On a model-size helicopter mast, a sliding carrier holds two small control levers so that raising the rotor's pitch doesn't tilt its flybar. Design that carrier; its centre on the mast axis is the datum.

- It slides 7 mm up and down on a bought bronze bush, 12 mm outside and 12 mm long.
- It turns with the rotor at 1,400 rpm, driven by two upright 2.5 mm pins at (8, 5) and (-8, -5) mm.
- The levers swing on M3 screws with horizontal axes, 8.5 mm either side of the mast, on opposite faces 8 mm from the centre. The screws reach 6 mm in.
- The rotor head's underside is 19 mm above the centre at mid travel.
- Light control forces, open air, 40 a year.

At the top of its travel the centre is 12 mm below the head, so half the carrier must be less than that. I take the bush's own length, 12 mm, which supports it fully and leaves 6 mm free.

The body is a block of 26 x 16 x 12 mm, milled from 6061 plate. Its middle is bored to press on the 12 mm bush. The pins run in 2.6 mm holes, loose enough to slide and close enough to turn the block without much lag.

Each lever's M3 thread is 7 mm deep and enters from the face opposite the pin on its side. Its core hole therefore ends about 3 mm short of the pin hole, although both lie about 8 mm from the mast. Between thread and bush 1 mm of metal remains, enough for light control forces.

The model, in build123d:

```python
"""Washout base."""

import math
from build123d import *

Y = Vector(0, 1, 0)
Z = Vector(0, 0, 1)
SIDES = (-1, 1)
PITCH = {2: 0.4, 2.5: 0.45, 3: 0.5, 4: 0.7, 5: 0.8, 6: 1}
LEAD_IN = 0.3
TIGHT = 0.01
WASHOUT_HALF = (13, 8, 6)
WASHOUT_PIVOT = 8.5
GUIDE_PINS = [(8, 5), (-8, -5)]


def outline(corners, plane=Plane.XY, radius=0):
    """A face through corners (u, v) or (u, v, radius)."""
    points, runs = [Vector(*c[:2]) for c in corners], []
    for k, corner in enumerate(corners):
        p, r = points[k], corner[2] if len(corner) > 2 else radius
        a, b = (points[k - 1] - p).normalized(), (points[(k + 1) % len(points)] - p).normalized()
        half = math.radians(a.get_angle(b)) / 2
        runs.append([p + a * (r / math.tan(half)), p + (a + b).normalized() * (r / math.sin(half) - r), p + b * (r / math.tan(half))] if r else [p])
    edges = []
    for run, following in zip(runs, runs[1:] + runs[:1]):
        if len(run) == 3:
            edges.append(Edge.make_three_point_arc(*run))
        if (following[0] - run[-1]).length > 1e-6:
            edges.append(Edge.make_line(run[-1], following[0]))
    face = Face(Wire(edges))
    return plane * (face if face.normal_at().Z > 0 else -face)


def panel(u0, u1, v0, v1, radius=0, plane=Plane.XY):
    return outline([(u0, v0), (u1, v0), (u1, v1), (u0, v1)], plane, radius)


def level(z):
    return Plane.XY.offset(z)


def pin(d, length, points, along=Z, mode=Mode.ADD):
    """Round bosses from each point on."""
    add([Solid.make_cylinder(d / 2, length, Plane(Vector(*p), z_dir=along)) for p in points], mode=mode)


def drill(d, depth, points, along=Z):
    pin(d, depth, points, along, Mode.SUBTRACT)


def seat(d, depth, points, along=Z):
    """Bearing seats, with a lead-in at the mouth."""
    d -= TIGHT
    drill(d, depth, points, along)
    add([Solid.make_cone(d / 2 + LEAD_IN, d / 2, LEAD_IN, Plane(Vector(*p), z_dir=along)) for p in points], mode=Mode.SUBTRACT)


def tap(d, depth, points, along=Z):
    """Blind threads, with the core hole three pitches deeper."""
    drill(d, depth, points, along)
    drill(d - PITCH[d], depth + 3 * PITCH[d], points, along)


x, y, z = WASHOUT_HALF
with BuildPart() as base:
    extrude(panel(-x, x, -y, y, 1.5, level(-z)), 2 * z)
    seat(12, 2 * z, [(0, 0, z)], -Z)
    drill(2.6, 2 * z, [(*p, -z) for p in GUIDE_PINS])
    for side in SIDES:
        tap(3, 7, [(side * WASHOUT_PIVOT, -side * y, 0)], Y * side)

result = base.part
```
